- Link between a robot's hollow roll spindle and its wrist; it also houses the two wrist motors.
- Datum: roll axis at the rear joint; x forward, y left, z up; mm. The front joint is at x = 190.
- Rear: steel flange 80 across with a 51.9 spigot 4 high, eight M8 threads on 64, and a 6 mm dowel at y = -33.
- Front: the wrist's section is 130 high and runs from y = -106 to 50. M8 bolts come in at (y, z) = (28, ±34) and (-11, ±51); an M6 bolt goes out at (-96, 0). Two 6 mm dowels, fast in the wrist, stand at (-94, 46) and (10, -48).
- Motors: 55 square, 148 long, reaching back from the front joint at y = -52.6, z = ±28. Their plugs, on the left side at x = 126 and 156, must be reached with the wrist fitted.
- A 40 mm cable tube enters on the roll axis and ends at x = 87.
- Peak loads at the rear: 650 N m bending, 100 N m twist. Abrasive dust.
- 1,500 a year.

The link has to grow from an 80 mm round flange into a wide section that lies mostly to one side, and be hollow for two motors. A sand casting in A356 does this in one light piece. A single core forms the inside, held at both ends: by the open front and by the cable bore at the rear.

Two stacked motors are 111 mm high. The section is 130 mm high with walls of about 5.5 mm above and below, which leaves about 4 mm over the middle of the motors, and 2 mm at the front joint, where the wall is thicker.

The rear screws are reached from the open front. Ways of 17 mm lead the key to flat seats 12 mm from the rear face. At the front one dowel has a round hole and the other a slot pointing at it, so their spacing can't jam the joint.

Each side has a window of 88 x 44 mm, with a milled seat and seven M4 threads for a sealed cover. The motor plugs are reached through the left one. The right one lets in the M6 bolt, whose head bears on the window's front end.

CAD program (build123d, mm):

```python
"""Forearm. x is 228 more than in the brief: the rear joint is at x = 228, the front joint at 418."""

import math
from bisect import bisect
from collections import namedtuple
from functools import cache
from itertools import accumulate
from build123d import *

STOCK = 3
LEAD = 0.5
SLOT_ROOM = 1  # a dowel's room toward each end of its slot
PITCH = {3: 0.5, 4: 0.7, 5: 0.8, 6: 1, 8: 1.25, 10: 1.5, 12: 1.75, 16: 2}
CLEAR = {3: 3.4, 4: 4.5, 5: 5.5, 6: 6.6, 8: 9, 10: 11, 12: 13.5, 16: 18}
FOREARM_REAR = 228
PLATE_X = 418
SIDE_OUT = -106
SIDE_MID = -72
FAR_SIDE = 50
FOREARM_H = 65


def near(y, x=0, z=0):
    """A face that looks toward -y; its points are (x, z)."""
    return Plane((x, y, z), (1, 0, 0), (0, -1, 0))


def far(y, x=0, z=0):
    """A face that looks toward +y; its points are (x, -z)."""
    return Plane((x, y, z), (1, 0, 0), (0, 1, 0))


def front(x, y=0, z=0):
    """A face that looks toward +x; its points are (y, z)."""
    return Plane((x, y, z), (0, 1, 0), (1, 0, 0))


def rear(x, y=0, z=0):
    """A face that looks toward -x; its points are (y, -z)."""
    return Plane((x, y, z), (0, 1, 0), (-1, 0, 0))


def up(z, x=0, y=0):
    return Plane((x, y, z), (1, 0, 0), (0, 0, 1))


def flipped(points):
    """The same points as seen from the opposite face."""
    return [(p[0], -p[1], *p[2:]) for p in points]


def polar(r, angle, about=(0, 0)):
    return about[0] + r * math.cos(math.radians(angle)), about[1] + r * math.sin(math.radians(angle))


def bolt_circle(d, count, start=0, about=(0, 0)):
    return [polar(d / 2, start + 360 * k / count, about) for k in range(count)]


def oblong(u0, u1, v0, v1, r):
    return [(u0, v0, r), (u1, v0, r), (u1, v1, r), (u0, v1, r)]


def disc(d, at=(0, 0)):
    return Face(Wire.make_circle(d / 2, Plane((*at, 0))))


def outline(corners):
    """A face through corners (u, v) or (u, v, radius)."""
    if isinstance(corners, Face):
        return corners
    if sum(a[0] * b[1] - a[1] * b[0] for a, b in zip(corners, corners[1:] + corners[:1])) < 0:
        corners = corners[::-1]
    points, turns = [Vector(*c[:2]) for c in corners], []
    for k, (p, corner) in enumerate(zip(points, corners)):
        a, b = (points[k - 1] - p).normalized(), (points[(k + 1) % len(points)] - p).normalized()
        r, half = corner[2] if len(corner) > 2 else 0, math.radians(a.get_angle(b)) / 2
        turns.append((p + a * r / math.tan(half), p + (a + b).normalized() * (r / math.sin(half) - r), p + b * r / math.tan(half)) if r else (p,))
    edges = []
    for turn, following in zip(turns, turns[1:] + turns[:1]):
        if len(turn) > 1:
            edges.append(Edge.make_three_point_arc(*turn))
        if (following[0] - turn[-1]).length > 1e-6:
            edges.append(Edge.make_line(turn[-1], following[0]))
    return Face(Wire(edges))


def prism(plane, shape, height):
    return Solid.extrude(plane * outline(shape), plane.z_dir * height)


def spun(plane, points):
    """A body of revolution about the plane's normal, through (radius, height) or (radius, height, corner radius)."""
    return plane * Solid.revolve(Plane.XZ * outline(points), 360, Axis.Z)


def cross_section(x, y0, y1, z0, z1, n, mid, slope):
    """The outline across X at x: y0 to y1 wide at height mid, z0 to z1 high. n: 2 an ellipse, 3 full, 6 nearly square; (above, below) if they differ. Both halves lean in from mid by slope, the draft."""
    y, half, edges = (y0 + y1) / 2, (y1 - y0) / 2, []
    for high, power in zip((z1 - mid, z0 - mid), n if isinstance(n, tuple) else (n, n)):
        lean = min(slope * abs(high), 0.6 * half)
        turns = [k * math.pi / 400 for k in range(401)]
        rise = [abs(math.sin(t)) ** (2 / power) if 0 < k < 400 else 0 for k, t in enumerate(turns)]
        fine = [Vector(x, y + (half - lean * r) * math.copysign(abs(math.cos(t)) ** (2 / power), math.cos(t)), mid + high * r) for t, r in zip(turns, rise)]
        run = [0, *accumulate((b - a).length for a, b in zip(fine, fine[1:]))]
        spots = [(bisect(run, s := run[-1] * k / 12) - 1, s) for k in range(1, 12)]
        points = [fine[0], *(fine[i] + (fine[i + 1] - fine[i]) * ((s - run[i]) / (run[i + 1] - run[i])) for i, s in spots), fine[-1]]
        ways = [Vector(0, -lean, way * high).normalized() * (run[-1] / 12) for way in (1, -1)]
        edges.append(Edge.make_spline(points, ways, parameters=list(range(13)), scale=False))
    return Wire(edges)


def rounded(s, depth, how):
    """Rows that close the end s over depth: a "dome", a barrel about "y" or "z" (which narrows at its tip, for draft), or "flat" with an edge of that radius."""
    x, y0, y1, z0, z1, n, mid = s
    y, out = (y0 + y1) / 2, []
    for f in (0.12, 0.2, 0.3, 0.4, 0.5, 0.6, 0.7, 0.8, 0.87, 0.93, 0.97, 0.99, 1):
        fy, fz = {"dome": (f, f), "y": (1, f), "z": (f, 1 - (1 - f) ** 4 * 1.3), "flat": (1, 1)}[how]
        edge = abs(depth) * (1 - f) * (how == "flat")
        out.append((x + depth * (1 - math.sqrt(1 - f * f)), y + (y0 - y) * fy + edge, y + (y1 - y) * fy - edge, mid + (z0 - mid) * fz + edge, mid + (z1 - mid) * fz - edge, n, mid))
    return out


def even(rows):
    """Rows at even steps, on curves that pass through the given ones and never overshoot them: a loft through uneven sections bulges."""
    flat = [(*r[:5], *(r[5] if isinstance(r[5], tuple) else (r[5], r[5])), r[6]) for r in rows]
    steps = [math.hypot(b[0] - a[0], max(abs(v - u) for u, v in zip(a[1:5], b[1:5]))) for a, b in zip(flat, flat[1:])]
    rates = [[(v - u) / h for u, v in zip(a, b)] for a, b, h in zip(flat, flat[1:], steps)]
    slopes = [rates[0], *([2 * p * q / (p + q) if p * q > 0 else 0 for p, q in zip(a, b)] for a, b in zip(rates, rates[1:])), rates[-1]]
    out, count = [], min(max(round(sum(steps) / 15), 20), 40)
    for i in range(count):
        s, k = i * sum(steps) / (count - 1), 0
        while k < len(steps) - 1 and s > steps[k]:
            s, k = s - steps[k], k + 1
        t, h = s / steps[k], steps[k]
        r = [(1 + 2 * t) * (1 - t) ** 2 * a + t * (1 - t) ** 2 * h * p + t * t * (3 - 2 * t) * b + t * t * (t - 1) * h * q for a, b, p, q in zip(flat[k], flat[k + 1], slopes[k], slopes[k + 1])]
        out.append((*r[:5], (r[5], r[6]), r[7]))
    return out


def laid(rows, wall, start, end, past):
    rows = [(*r[:5], r[5] if len(r) > 5 else 2.5, r[6] if len(r) > 6 else (r[3] + r[4]) / 2) for r in rows]
    if wall:
        slope = lambda k, i: (rows[min(k + 1, len(rows) - 1)][i] - rows[max(k - 1, 0)][i]) / (rows[min(k + 1, len(rows) - 1)][0] - rows[max(k - 1, 0)][0])
        rows = [(r[0], *(r[i] + wall * math.hypot(1, slope(k, i)) * (1 if i % 2 else -1) for i in range(1, 5)), *r[5:]) for k, r in enumerate(rows)]
    for way, how in ((1, start), (-1, end)):
        first, rest = (rows[0], rows[1:]) if way > 0 else (rows[-1], rows[-2::-1])
        first = (first[0] + way * (wall if how else -past * bool(wall)), *first[1:])
        rows = ((rounded(first, way * max(how[0] - wall, 1), how[1]) if how else [first]) + rest)[::way]
    return even(rows)


def lofted(rows, wall=0.0, start=None, end=None, past=1.0, draft=1.5):
    """A smooth link along X through rows (x, half height, far side, near side, fullness, widest line). start, end: (depth, how) closes that end. With wall: the room inside."""
    rows = laid([(x, -half, half, -y_far, -y_near, n, -y_mid) for x, half, y_far, y_near, n, y_mid in rows], wall, start, end, past)
    around = [(rows[max(k - 1, 0)], rows[min(k + 1, len(rows) - 1)]) for k in range(len(rows))]
    steep = [min(math.hypot(1, max(abs(b[1] - a[1]), abs(b[2] - a[2])) / (b[0] - a[0])), 4) for a, b in around]
    return Solid.make_loft([Plane.XZ * cross_section(*r, math.tan(math.radians(draft)) * s) for r, s in zip(rows, steep)])


CENTRE = ((0, 0),)
Bore = namedtuple("Bore", "d depth at top fit island led", defaults=(CENTRE, 0, False, 0, False))  # fit: H7, chamfered at top unless it is led by a slightly wider bore; island: a spigot left in its middle
Pocket = namedtuple("Pocket", "shape depth")
Drill = namedtuple("Drill", "d depth at top sink", defaults=(CENTRE, 0, 0))
Tap = namedtuple("Tap", "d depth at top", defaults=(CENTRE, 0))
Ream = namedtuple("Ream", "d depth at top", defaults=(CENTRE, 0))
HEADROOM, POINT = 18, math.tan(math.radians(20))  # cleared above each face; cone of a 140 degree drill


def zero_mark(inner, outer, angle, depth, about=(0, 0)):
    """A radial groove; with an axis at zero, those of its two links stand in line and the encoder is set by them"""
    return Pocket(Pos(*about) * Rot(0, 0, angle) * outline(oblong(inner, outer, -1.5, 1.5, 1.5)), depth)


def hole_and_slot(d, depth, dowels):
    """The seats of two dowels that are fast in the mating piece. The slot points at the hole: it sets the angle and leaves their distance free"""
    hole, slot = dowels
    aim, half = math.degrees(math.atan2(hole[1] - slot[1], hole[0] - slot[0])), d / 2 + SLOT_ROOM
    return [Ream(d, depth, [hole]), Pocket(Pos(*slot) * Rot(0, 0, aim) * outline(oblong(-half, half, -d / 2, d / 2, d / 2)), depth)]


def pilot_hole(f):
    """Diameter and full depth of the hole that is drilled for a feature."""
    if isinstance(f, Tap):
        return round(f.d - PITCH[f.d] + 0.01, 1), f.depth + 2 * PITCH[f.d]
    return (f.d - 0.2, f.depth + 1) if isinstance(f, Ream) else (f.d, f.depth)


def cutter(f):
    """Half the section of what a round feature takes away."""
    r = f.d / 2
    if isinstance(f, Bore) and f.island:
        inner = f.island / 2
        return [(inner - LEAD, HEADROOM), (r, HEADROOM), (r, -f.depth), (inner, -f.depth), (inner, -f.top - LEAD), (inner - LEAD, -f.top)]
    if isinstance(f, Bore):
        mouth = [(r + LEAD, HEADROOM), (r + LEAD, -f.top), (r, -f.top - LEAD)] if f.fit and not f.led else [(r, HEADROOM)]
        return [(0, HEADROOM), *mouth, (r, -f.depth), (0, -f.depth)]
    (d, depth), top = pilot_hole(f), STOCK - f.top
    if isinstance(f, Drill):
        wall = [(f.sink / 2, top), (f.sink / 2, -f.top), (r, r - f.sink / 2 - f.top)] if f.sink else [(r, top)]
    else:
        wall = [(r, top), (r, -f.top - f.depth), (d / 2, -f.top - f.depth)]
    return [(0, top), *wall, (d / 2, -f.top - depth), (0, -f.top - depth - POINT * d / 2)]


def machine(sides):
    """Cuts the features from the part that is being built."""
    for plane, features in sides.values():
        for f in features:
            if isinstance(f, Pocket):
                add(prism(plane.offset(-f.depth), f.shape, f.depth + HEADROOM), mode=Mode.SUBTRACT)
            else:
                add([plane * spun(up(0, *p), cutter(f)) for p in f.at], mode=Mode.SUBTRACT)


JOINT_SECTION = (FOREARM_H, FAR_SIDE, SIDE_OUT, 4, SIDE_MID)
FOREARM_ROWS = [(FOREARM_REAR - STOCK, 62, 62, -62, 2, 0), (238, 62, 61, -68, 2.2, -8), (262, 64, 56, -91, 3.2, -44), (288, 65, 51, -105, 3.9, -69), (320, *JOINT_SECTION), (PLATE_X + STOCK, *JOINT_SECTION)]


@cache
def forearm_skin():
    return lofted(FOREARM_ROWS)


SPINDLE_SCREWS = bolt_circle(64, 8, 22.5)
SPINDLE_DOWEL = [(-33, 0)]
LINER_D = 40
WRIST_BOLTS = [(28, 34), (-11, 51), (-11, -51), (28, -34)]
LONG_BOLT = [(-96, 0)]
DOWELS = [(-94, 46), (10, -48)]
SCREW_SEAT = FOREARM_REAR + 12
FLANGE_BACK = 390
PLUG_SINK = 52
HATCH_X, HATCH_NEAR, HATCH_FAR = 346, SIDE_OUT + 3, FAR_SIDE - 8
HATCH_SCREWS = [(-52, -27), (-52, 27), (0, -30), (0, 30), (36, -30), (36, 30), (58, 8)]  # the last stands beside the long wrist bolt
HATCH_WINDOW = oblong(-44, 44, -22, 22, 11)
HATCH_SEAT = [Pocket(oblong(-76, 68, -64, 64, 11), 0), Pocket(HATCH_WINDOW, 16), Tap(4, 14, HATCH_SCREWS)]
FOREARM_SIDES = {
    "wrist face": (front(PLATE_X), [Pocket(oblong(-125, 70, -85, 85, 33), 0), Tap(8, 21, WRIST_BOLTS), Drill(CLEAR[6], 29, LONG_BOLT), *hole_and_slot(6, 9, DOWELS),
                                    Bore(17, PLATE_X - SCREW_SEAT, SPINDLE_SCREWS)]),  # seats of the spindle screws, and the key's way to them
    "spindle face": (rear(FOREARM_REAR), [Bore(140, 0), Bore(52, 5, fit=True), Bore(LINER_D + 0.5, 17), Drill(CLEAR[8], 12, SPINDLE_SCREWS), Ream(6, 7, SPINDLE_DOWEL), zero_mark(56, 68, -90, 2),
                                          Bore(10.5, PLUG_SINK, LONG_BOLT), Drill(8.5, 27, LONG_BOLT, PLUG_SINK), Tap(10, 15, LONG_BOLT, PLUG_SINK)]),  # the key's way to the long bolt
    "near hatch": (near(HATCH_NEAR, HATCH_X), HATCH_SEAT),
    "far hatch": (far(HATCH_FAR, HATCH_X), HATCH_SEAT),
}


def cable_bore():
    return spun(front(0), [(0, 190), (19, 192), (19, 245), (0, 245)])


def forearm_core():
    rows = [(SCREW_SEAT + 2, 52, 50, -56, 2.2, -10), (262, 57, 42, -80, 3.2, -42), (288, 59.5, 37, -94, 4.6, -58), (320, 59.5, 36, -95, 5, -58), (FLANGE_BACK, 59.5, 36, -95, 5, -58)]
    mouth = [(-82, 57.5, 7), (-22, 57.5, 7), (-22, 42, 4), (4, 40, 8), (18, 24, 8)]
    return lofted(rows).fuse(prism(front(385), mouth + flipped(mouth)[::-1], 70), cable_bore()) - prism(front(250, *LONG_BOLT[0]), disc(22), 50)


skin = forearm_skin()
rooms = [forearm_core()]
sides = FOREARM_SIDES

with BuildPart() as part:
    add(skin)
    add(rooms, mode=Mode.SUBTRACT)
    machine(sides)

result = part.part
```
